The pilot's video transmitter lies in the nose of a drone, between two plates 20 mm apart. It needs a cover that keeps it in place and shields its front from grit.

Datum: the transmitter's centre on the lower plate.
- Transmitter: 38 mm wide, 44 long, 14.5 high. It gives off 8 W. Plugs enter across its rear, and a camera cable leaves through the middle of its front.
- Lower plate: 3 mm thick, with two 3.2 mm holes 23 mm to either side and 5.5 mm ahead.
- Two posts of 6 mm diameter stand 17 mm to either side and 27 mm ahead.
- The upper plate must seat on the frame, not on this cover. It has a window 30 mm wide and 36 long over the transmitter's centre.
- 150 a year. It should come out without tools once the upper plate is off.

The two plates can do the fastening. Two 2.7 mm pegs drop into the lower plate's holes, and the upper plate traps the cover from above. At 19.75 mm high it leaves 0.25 mm free. Powder printing can stray by 0.3 mm, though, and a cover 20.05 mm high would hold the plates apart. So measure each one from the foot of its walls to the top, and rub the top down if it is over 19.9 mm.

The walls are 1.5 mm with 0.25 mm of play round the transmitter. Outside, the walls measure 41.5 x 47.5 mm and just clear the posts. A ledge 1.5 mm thick lies over the transmitter's rim and keeps it down. The ledge's middle is open for heat, and five upright slots in each side let air through.

The rear wall is cut away for the plugs. The front wall stays closed except for a 12 mm gap for the cable. Printing in PA12 powder makes pegs, ledge and slots in one piece without a mould, which suits 150 a year.

The model, in CadQuery:

```python
"""Nose holder. A hood over the video unit, pegged to the bottom plate and trapped by the top plate; its front wall keeps grit off, except at the cable's gap."""

import cadquery as cq

M3_HOLE = 3.2
PRINT_PLAY = 0.25  # each side of a printed piece, and under its height, so that the upper plate seats on the frame
BAY = 20
VIDEO = (38, 44, 14.5)
VIDEO_Y = -64.5
HOLDER_WALL = 1.5
HOLDER_PEG = (23, -70)
UP = (True, True, False)


def pairs(*points):
    """Each point on the left, then on the right."""
    return [(side * x, y) for x, y in points for side in (1, -1)]


def rounded_block(width, length, height, radius):
    """A block standing on z = 0, with its upright edges rounded."""
    return cq.Workplane("XY").box(width, length, height, centered=UP).edges("|Z").fillet(radius)


wide, long, high = VIDEO[0] + 2 * PRINT_PLAY, VIDEO[1] + 2 * PRINT_PLAY, VIDEO[2] + PRINT_PLAY
pegs = pairs((HOLDER_PEG[0], HOLDER_PEG[1] - VIDEO_Y))
room = rounded_block(wide, long, high, 1.5)

holder = (
    rounded_block(wide + 2 * HOLDER_WALL, long + 2 * HOLDER_WALL, BAY - PRINT_PLAY, 3)
    .union(cq.Workplane("XY").pushPoints(pegs).circle(3).extrude(3))
    .union(cq.Workplane("XY").pushPoints(pegs).circle(M3_HOLE / 2 - PRINT_PLAY).extrude(-2.5))
    .cut(room)
    .cut(room.translate((0, 0, high + HOLDER_WALL)))
    .cut(rounded_block(wide - 10, long - 10, BAY, 4))
)

# for the plugs
holder = holder.cut(cq.Workplane("XY", origin=(0, long / 2, 0)).box(wide - 4, 6, high, centered=UP))

# for the camera's cable
holder = holder.cut(cq.Workplane("XY", origin=(0, -long / 2, 0)).box(12, 12, high + 3, centered=UP))

# cooling slots
holder = holder.cut(
    cq.Workplane("YZ")
    .pushPoints([(y, 9) for y in (-14, -7, 0, 7, 14)])
    .slot2D(9, 3, 90)
    .extrude(wide, both=True)
)

result = holder
```
